- Purpose: keeps a heap of 40 mm balls from arching over the mouth of a feeder.
- Datum: spindle axis; z = 0 is the top of the feeder's cover, level with the floor round it.
- Spindle: 8 mm, ends at z = 20, with a cross hole tapped M3 at z = 13.
- A bearing boss 22 mm across rises to z = 5 round the spindle.
- The nearest fixed wall is 74 mm from the axis.
- The mouth reaches 71.3 mm from the axis.
- Turns either way at up to 60 rpm. The motor can give 1 N m, so a ball caught against a wall must not be crushed.
- Has to come off from above with one hand tool, to clear jams.
- 2,000 a year.

A rigid arm with 1 N m behind it would press a trapped ball with 14 N at 72 mm. I therefore mould the whole stirrer in TPU, so that the fingers bend and slip past.

Two opposite fingers reach a radius of 72 mm, just short of the nearest wall, and sweep the whole mouth. They run from z = 6 to 17. This clears the bearing boss by 1 mm and meets a ball that lies on the cover below its middle. A ball that sinks into the mouth is met higher up. They taper from about 6 mm wide at the hub to 3.8 mm at the tip, so most of the bending is spread along the finger.

The hub is an 18 mm square with round corners. Its bore narrows to 7.8 mm at the top, so it grips the 8 mm spindle without rattling. One M3 screw through hub and spindle drives it in both directions and is the only fastener to undo. A side core forms that hole.

CAD program (FreeCAD, mm):

```python
"""Stirrer. Here the top of the feeder's cover, the brief's z = 0, is at z = -95."""

import math
import FreeCAD as App
import Part
from FreeCAD import Vector

DRAFT, FINE_DRAFT = 1, 0.6
SPINDLE_D = 8
SPINDLE_Z = (-146.5, -120, -75)
STIRRER_R, STIRRER_Z, STIRRER_HUB, FINGER_H, STIRRER_SCREW_Z = 72, -89, 9, 11, -82


def tan(angle):
    return math.tan(math.radians(angle))


def outline(points, radius, z, inset=0):
    """A convex, counterclockwise outline with round corners, drawn in by the inset."""
    corners = [Vector(x, y, z) for x, y in points]
    normals = []
    for i, p in enumerate(corners):
        along = (corners[(i + 1) % len(corners)] - p).normalize()
        normals.append(Vector(along.y, -along.x, 0))

    arcs = []
    for i, p in enumerate(corners):
        n1, n2 = normals[i - 1], normals[i]
        centre = p - (n1 + n2) * (radius / (1 + n1.dot(n2)))
        middle = (n1 + n2).normalize()
        r = radius - inset
        arcs.append((centre + n1 * r, centre + middle * r, centre + n2 * r))

    edges = []
    for i, (start, middle, end) in enumerate(arcs):
        edges.append(Part.Arc(start, middle, end).toShape())
        edges.append(Part.LineSegment(end, arcs[(i + 1) % len(arcs)][0]).toShape())
    return Part.Wire(edges)


def prism(points, radius, start, end, draft):
    """The outline drawn out from start to end, where it is smaller by the draft."""
    inset = abs(end - start) * tan(draft)
    return Part.makeLoft([outline(points, radius, start), outline(points, radius, end, inset)], True, True)


hub = prism(
    [(-STIRRER_HUB, -STIRRER_HUB), (STIRRER_HUB, -STIRRER_HUB), (STIRRER_HUB, STIRRER_HUB), (-STIRRER_HUB, STIRRER_HUB)],
    5.5, STIRRER_Z, SPINDLE_Z[2], DRAFT)
finger = prism(
    [(STIRRER_HUB - 3, -3), (STIRRER_R, -1.9), (STIRRER_R, 1.9), (STIRRER_HUB - 3, 3)],
    1.5, STIRRER_Z, STIRRER_Z + FINGER_H, DRAFT)
fingers = [finger.rotated(Vector(0, 0, 0), Vector(0, 0, 1), turn) for turn in (0, 180)]
stirrer = hub.multiFuse(fingers).removeSplitter()

long = SPINDLE_Z[2] - STIRRER_Z
tip_r = (SPINDLE_D - 0.2) / 2
bore = Part.makeCone(tip_r + long * tan(FINE_DRAFT), tip_r, long, Vector(0, 0, STIRRER_Z))
screw_hole = Part.makeCylinder(3.1 / 2, 2 * STIRRER_HUB, Vector(0, -STIRRER_HUB, STIRRER_SCREW_Z), Vector(0, 1, 0))
stirrer = stirrer.cut(bore).cut(screw_hole)

result = stirrer
Part.show(result)
```
